An angle sensor reads a pendulum's shaft through a disc magnet, 6 mm across and 2.5 thick, that this part fixes to the shaft's end. Measured outward from the end of the 6 mm steel shaft, the bearing's face is at -5 mm and the sensor chip at +5.5 mm, and the magnet should sit 1 to 1.5 mm from the chip although the shaft can float 0.4 mm toward it. The part turns inside a fixed 15 mm bore, carries no load but its own weight, and is needed 10 times a year.

The magnet can't sit straight on the shaft: steel would draw its field away from the chip. So the holder is a non-magnetic sleeve with a web between the two. I print it in PLA, solid and standing.

The lengths follow from the gap. A 1.6 mm web and the 2.5 mm magnet put the magnet's face 4.1 mm beyond the shaft's end, 1.4 mm from the chip, or 1.0 mm with the float taken up. The magnet's pocket is 2.4 mm deep, so the magnet stands 0.1 mm proud.

On the other side the shaft enters 3.6 mm, which leaves 1.4 mm to the bearing. Both pockets are 6.2 mm across, with room for adhesive. The outside is 9.6 mm, so it turns 2.7 mm clear of the bore around it.

CAD program (OpenSCAD, mm):

```openscad
// Magnet holder. z runs outward from the rim that faces the bearing; the shaft's end lies at z = 3.6.

$fn = 96;
eps = 0.01;

edge = 0.4;  // lead-ins at the mouths of both pockets
holder_d = 9.6;
holder_l = 7.6;
holder_bore = 6.2;
holder_socket = 3.6;
holder_web = 1.6;  // keeps the steel shaft from shunting the magnet, which lies 1.4 from the chip

// Pocket with its mouth at z = 0, running up
module pocket(depth) {
    translate([0, 0, -eps])
        cylinder(d = holder_bore, h = depth + eps);
    translate([0, 0, -eps])
        cylinder(r1 = holder_bore / 2 + edge + eps, r2 = holder_bore / 2, h = edge + eps);
}

module holder() {
    difference() {
        cylinder(d = holder_d, h = holder_l);
        translate([0, 0, holder_l])
            mirror([0, 0, 1])
                pocket(holder_l - holder_socket - holder_web);
        pocket(holder_socket);
    }
}

holder();
```
